- Lower half of a two-part shaft clamp on an ice gripper for walking sticks. It also carries the gripper's bracket.
- Datum: centre of the flat face that lies on the bracket, with the shaft above and parallel to it.
- Shaft: 19 to 22 mm tube in a 3 mm rubber strip, so 25 to 28 mm across. Its axis must lie 15.5 mm above the datum, within 3 mm, and centred sideways.
- Bracket: held by two 3 mm rivets, 5.5 mm either side of the datum along the shaft. Their flat heads, 6 mm across and 1.4 mm high, sit on this part.
- Upper clamp half: drawn down by two M5 screws, 21 mm either side of the shaft's axis, each pulling 300 N. The owner can reach only their heads.
- The rubber strip is 55 x 21 mm and should show all round.
- Slush, road salt, -20 °C.
- 60,000 a year.

The shaft has to centre itself at any size from 19 to 22 mm, so the saddle is a flat-bottomed V. Its flanks rise at 48° and put the shaft's axis 15.6 to 17.9 mm above the bracket, inside the 3 mm allowed.

The floor stays flat for 7.3 mm between its bends, enough for the 6 mm rivet heads. The V is 10 mm deep, and the wrapped shaft touches its flanks, so the heads press only slightly into the rubber.

Nobody can hold a nut underneath, so the ears carry the threads. Strip 2 mm thick gives only 2.5 pitches of M5. A collar drawn 1 mm down makes it 3 mm, or 3.75 pitches, and hard strip can bear so low a collar.

The material is quarter-hard 304, for salt and for strength under the screws. A progressive die suits the volume and makes collars, threads and bends in one pass. Inside bend radii are 2 mm, one thickness. The outline is 52.5 x 20 mm with round ends, just inside the rubber.

CAD program (OpenSCAD, mm):

```openscad
// Saddle.

$fn = 96;

CLAMP_L = 52.5;
CLAMP_W = 20;
CLAMP_T = 2;
SCREW_PITCH = 42;
VEE_FLOOR = 10;
VEE_DEPTH = 10;
VEE_ANGLE = 48;
VEE_R = 2;
COLLAR_H = 1;  // low collars, which hard strip bears, tapped M5 x 0.8: 3.75 turns that outlast the screw
CARRIER_W = 7.5;  // mismatch nicks where the die cuts off its carrier
NICK_W = 1;
NICK_DEEP = 0.3;
SCREW_D = 5;
RIVET_HOLE = 3.1;
RIVET_PITCH = 11;  // the second rivet keeps the bracket from twisting
EAR_Z = VEE_DEPTH + CLAMP_T;
SCREWS = [for (side = [-1, 1]) [side * SCREW_PITCH / 2, 0]];
RIVETS = [for (side = [-1, 1]) [0, side * RIVET_PITCH / 2]];
eps = 0.01;

function arc(centre, r, from, to, steps = 16) = [
    for (i = [0:steps])
        let (a = from + (to - from) * i / steps)
        centre + r * [cos(a), sin(a)]
];

// Half the saddle, square-ended: floor, bend, flank, bend and ear.
module clamp_half() {
    floor_x = VEE_FLOOR / 2;
    shoulder = floor_x + VEE_DEPTH / tan(VEE_ANGLE);
    half_tan = tan(VEE_ANGLE / 2);
    bend_r = VEE_R + CLAMP_T / 2;
    bend_x = floor_x - bend_r * half_tan;
    low_bend = [bend_x, CLAMP_T + VEE_R];
    high_bend = [shoulder + bend_r * half_tan, VEE_DEPTH - VEE_R];

    // The nick sits on the first bend, square to the strip's middle line
    angle = ((CARRIER_W + NICK_W) / 2 - bend_x) / bend_r * 180 / PI;
    nick_x = bend_x + bend_r * sin(angle);
    nick_z = CLAMP_T / 2 + bend_r * (1 - cos(angle));

    difference() {
        rotate([90, 0, 0])
            linear_extrude(CLAMP_W, center = true)
                polygon(concat(
                    [[-eps, 0]],
                    arc(low_bend, VEE_R + CLAMP_T, -90, VEE_ANGLE - 90),
                    arc(high_bend, VEE_R, VEE_ANGLE + 90, 90),
                    [[CLAMP_L / 2, VEE_DEPTH], [CLAMP_L / 2, EAR_Z]],
                    arc(high_bend, VEE_R + CLAMP_T, 90, VEE_ANGLE + 90),
                    arc(low_bend, VEE_R, VEE_ANGLE - 90, -90),
                    [[-eps, CLAMP_T]]
                ));
        translate([nick_x, -CLAMP_W / 2, nick_z])
            rotate([0, -angle, 0])
                cube([NICK_W, 2 * NICK_DEEP, 2 * CLAMP_T], center = true);
    }
}

module outline() {
    translate([0, 0, -eps])
        linear_extrude(EAR_Z + 2 * eps)
            hull()
                for (side = [-1, 1])
                    translate([side * (CLAMP_L - CLAMP_W) / 2, 0])
                        circle(d = CLAMP_W);
}

module collars() {
    for (p = SCREWS)
        translate([p[0], p[1], VEE_DEPTH - COLLAR_H])
            cylinder(h = COLLAR_H + CLAMP_T / 2, d = SCREW_D + CLAMP_T);
}

module holes(points, d) {
    for (p = points)
        translate([p[0], p[1], -eps])
            cylinder(h = EAR_Z + 2 * eps, d = d);
}

module saddle() {
    difference() {
        union() {
            intersection() {
                union() {
                    clamp_half();
                    mirror([1, 0, 0]) clamp_half();
                }
                outline();
            }
            collars();
        }
        holes(SCREWS, SCREW_D);
        holes(RIVETS, RIVET_HOLE);
    }
}

saddle();
```
